We need the piece that joins a rubber suction cup to a robot's 3/8 NPT port (ASME B1.20.1) and carries the vacuum. Measure from the top face of the cup's neck.

- Neck: 60 Shore A rubber, 27 mm outside. Its 16 mm bore is 5.8 mm deep and opens at 25° from the axis to 19.3 mm over the top 3.5 mm. Below the bore is a 20.4 mm recess.
- A filter disc rises from below as the cup shuts. Its ribs, 4 to 9 mm from the axis, must land on your end face. Stay within 10 mm of depth.
- At the port end, hold a mesh (rim 11.4 × 0.3 mm, dome 9.4 mm across and 2 mm deep, facing the cup) under a pressed sleeve, 11.63 mm outside, 10 mm inside, 4 mm long.

The pull is 75 N at 90 kPa. The cup must come off by hand while this piece stays tight. Limit: 20 g. We make 20,000 a year.

Mass picks the material: the shape weighs 14 g in aluminium 6061-T6 and would weigh 44 g in brass. It is turned from bar, with thread, bore and sleeve seat in one chucking so that they run true, then black anodised.

The 17 mm stem stretches the neck's bore by 6% to seal, and a 25° cone fills its mouth. A 20 mm barb hooks under the neck's step; 75 N on its 87 mm² ring is about 0.9 MPa on the rubber. The barb's 30° ramp starts at 17.9 mm, so its nose enters the 19.3 mm mouth freely.

The 10 mm bore opens to 14 mm at the nose, which leaves a ring for the filter's ribs to land on. The seat, 11.6 mm across and 4.3 mm deep, takes mesh and sleeve flush and leaves about 1.5 mm of wall under the full thread. The 27.5 mm collar seats on the neck and has two flats for a 22 mm spanner. They stop short of the 19.8 mm cone root, so the seal is untouched.

The model, in CadQuery:

```python
"""Fitting. Mount and vacuum port: taper thread, collar with two flats, spigot with a barb."""

from math import atan, ceil, cos, degrees, radians, tan
import cadquery as cq

NECK_TAPER = 25
CORNER_R = 0.5
COLLAR_D, COLLAR_H, COLLAR_TOP_D, COLLAR_BEVEL = 27.5, 6, 24.6, 2
SPANNER, SPANNER_PLAY = 22, 0.15
NPT_D, NPT_PITCH, NPT_TAPER, NPT_ANGLE, NPT_DEPTH, NPT_ROOT = 17.145, 1.411, 1 / 16, 60, 1.05, 0.1  # 3/8-18 NPT, ASME B1.20.1
NPT_E0, NPT_L2 = 15.545, 10.36  # the standard's pitch diameter at the small end, and its length of full thread
THREAD_L, END_D = 11.4, 13.2
THREAD_END_ANGLE = 220  # where the groove ends, round from a flat
BORE = 10
SPIGOT_D, SPIGOT_L, NECK_GRIP, STEM_CONE = 17, 8, 5.8, 3  # stretches the neck by 6 %, and seals in its bore and mouth
BARB_D, BARB_RIM, BARB_RAMP, EDGE_R = 20, 0.4, 30, 0.3  # hooks under the step in the neck and carries the load
FUNNEL = 2  # opens the bore toward the filter disc
SEAT_D, SEAT_MOUTH, SEAT_LEAD = 11.6, 11.8, 0.3
SLEEVE_L = 4
MESH_T = 0.3
FLATS = SPANNER - SPANNER_PLAY
STEM_ROOT_D = SPIGOT_D + 2 * STEM_CONE * tan(radians(NECK_TAPER))
NOSE_D = BARB_D - 2 * (SPIGOT_L - NECK_GRIP - BARB_RIM) * tan(radians(BARB_RAMP))
FITTING_TOP = COLLAR_H + THREAD_L
THREAD_END = FITTING_TOP - NPT_L2
THREAD_TURNS = ceil(NPT_L2 / NPT_PITCH)
TIP_D = NPT_E0 + NPT_DEPTH
TAPER_FOOT = FITTING_TOP - (NPT_D - TIP_D) / NPT_TAPER
SEAT_DEPTH = SLEEVE_L + MESH_T
END_BEVEL = (TIP_D - END_D) / (2 - NPT_TAPER)


def npt_d(z):
    """Diameter of the thread's crest cone at height z of the fitting."""
    return TIP_D + (FITTING_TOP - z) * NPT_TAPER


def outline(*corners):
    """A face through corners (r, z), or (r, z, radius) where they are rounded."""
    points = [corner[:2] for corner in corners]
    face = cq.Sketch().polygon(points + points[:1])
    for r, z, *radius in corners:
        if radius:
            face = face.reset().vertices(cq.selectors.NearestToPointSelector((r, z, 0))).fillet(*radius)
    return face.reset()


def thread_turn(z):
    """One turn of the taper thread's groove, rising from height z."""
    crest, over = npt_d(z) / 2, NPT_ROOT / 2
    mouth = NPT_ROOT / 2 + (NPT_DEPTH + over) * tan(radians(NPT_ANGLE / 2))
    slope = atan(NPT_TAPER / 2)
    helix = cq.Wire.makeHelix(NPT_PITCH, NPT_PITCH / cos(slope), crest, center=cq.Vector(0, 0, z), angle=-degrees(slope))
    return (
        cq.Workplane("XZ")
        .polyline([(crest - NPT_DEPTH, z + NPT_ROOT / 2), (crest - NPT_DEPTH, z - NPT_ROOT / 2), (crest + over, z - mouth), (crest + over, z + mouth)])
        .close()
        .sweep(helix, isFrenet=True)
    )


def fitting_section():
    """Half section of the fitting before its flats and thread are cut."""
    return outline(
        (BORE / 2 + FUNNEL, -SPIGOT_L), (NOSE_D / 2, -SPIGOT_L, CORNER_R), (BARB_D / 2, -NECK_GRIP - BARB_RIM), (BARB_D / 2, -NECK_GRIP, EDGE_R),
        (SPIGOT_D / 2, -NECK_GRIP, EDGE_R), (SPIGOT_D / 2, -STEM_CONE), (STEM_ROOT_D / 2, 0),
        (COLLAR_D / 2, 0), (COLLAR_D / 2, COLLAR_H - COLLAR_BEVEL), (COLLAR_TOP_D / 2, COLLAR_H),
        (NPT_D / 2, COLLAR_H), (NPT_D / 2, TAPER_FOOT), (END_D / 2 + END_BEVEL, FITTING_TOP - END_BEVEL), (END_D / 2, FITTING_TOP),
        (SEAT_MOUTH / 2, FITTING_TOP), (SEAT_D / 2, FITTING_TOP - SEAT_LEAD),
        (SEAT_D / 2, FITTING_TOP - SEAT_DEPTH), (BORE / 2, FITTING_TOP - SEAT_DEPTH), (BORE / 2, FUNNEL - SPIGOT_L))


fitting = cq.Workplane("XZ").placeSketch(fitting_section()).revolve(360, (0, 0, 0), (0, 1, 0))
fitting = fitting.cut(
    cq.Workplane("XY")
    .rarray(FLATS + COLLAR_D, 1, 2, 1)
    .rect(COLLAR_D, COLLAR_D)
    .extrude(COLLAR_H)
)
for turn in range(THREAD_TURNS):
    groove = thread_turn(THREAD_END + turn * NPT_PITCH)
    fitting = fitting.cut(groove.rotate((0, 0, 0), (0, 0, 1), THREAD_END_ANGLE))

result = fitting
```
